The scan head of a laser marker needs its top closed against dust, with a lid that comes off for service. Measured from the lens axis, a wrapped cover stands round three sides: its inner faces are 45 mm to left and right, with up to 0.35 mm more each side, and 66 mm to the front, with 3 mm radii in the front corners. The rear is closed by a plate from y 53 to 63, with M3 threads in the middle of its top edge, at x ±20. That edge and a pillar with an M3 thread at x 20, y -36 both end 80 mm above the head's underside, and the cover's rim is at 84. Cables pass over the head as it moves. We need 60 a year.

The lid drops inside the cover, so its outline has to fill the top. It is 90 mm wide and runs from the cover's front face to the outside of the rear plate, 129 mm in all. At most 0.35 mm stays open at each side. The two front corners have a 4 mm radius, to clear the 3 mm bend inside the cover, which leaves up to 0.7 mm open there. Fine dust passes such slits, so I seal the joint with aluminium foil tape, 25 mm wide, on all three sides. About 11 mm of its width sticks to the lid, clear of the screws, and the rest goes over the cover's rim and down its outside. The strips overlap at the front corners, and the two side strips fold down over the rear end, where the slits come out. The head gets new tape after each service.

From supports at 80 mm to a rim at 84, the thickness can only be 4 mm if the top is to be flush. That is also enough to sink an M3 head with more than 2 mm of plate below it, so passing cables find nothing to catch on.

Three screws hold it: two in the rear plate and one in the pillar, which keeps the front from lifting. I mill it from 6061-T6 plate, because the outline has to fit closely on three sides.

CAD program (FreeCAD, mm):

```python
"""Head lid. The origin lies on the lens axis, in the top face, 84 mm above the head's underside."""

import FreeCAD as App
import Part
from FreeCAD import Vector

CLEAR = {3: 3.4, 4: 4.5, 5: 5.5, 6: 6.6, 8: 9}
SUNK_HEAD = 2.24  # ISO 10642 head, in diameters
HEAD_W = 96
HEAD_FRONT = -69
HEAD_REAR = 63
COVER_T = 3
BACK_T = 10
LID_T = 4
HEAD_IN = HEAD_W / 2 - COVER_T
PILLAR = (20, -36)
LID_SCREWS = (-20, 20)


def bore(shape, d, depth, points):
    """Holes that start at the points, on a face that looks up."""
    for p in points:
        shape = shape.cut(Part.makeCylinder(d / 2, depth, p - Vector(0, 0, depth)))
    return shape


def cone(shape, d, inner, points):
    depth = (d - inner) / 2
    for p in points:
        shape = shape.cut(Part.makeCone(inner / 2, d / 2, depth, p - Vector(0, 0, depth)))
    return shape


def countersunk(shape, m, depth, points):
    shape = bore(shape, CLEAR[m], depth, points)
    return cone(shape, SUNK_HEAD * m, CLEAR[m], points)


def head_plate(rear, z):
    """A plate that fills the cover, from its front to rear."""
    front = HEAD_FRONT + COVER_T
    plate = Part.makeBox(2 * HEAD_IN, rear - front, z[1] - z[0], Vector(-HEAD_IN, front, z[0]))
    corners = [e for e in plate.Edges
               if e.BoundBox.YMax < front + 0.01 and e.BoundBox.XLength < 0.01 and e.BoundBox.ZLength > 0.01]
    return plate.makeFillet(COVER_T + 1, corners)


lid = head_plate(HEAD_REAR, (-LID_T, 0))  # foil tape, 25 wide, seals its joint with the cover
screws = [Vector(x, HEAD_REAR - BACK_T / 2, 0) for x in LID_SCREWS] + [Vector(*PILLAR, 0)]
lid = countersunk(lid, 3, LID_T, screws)

result = lid
Part.show(result)
```
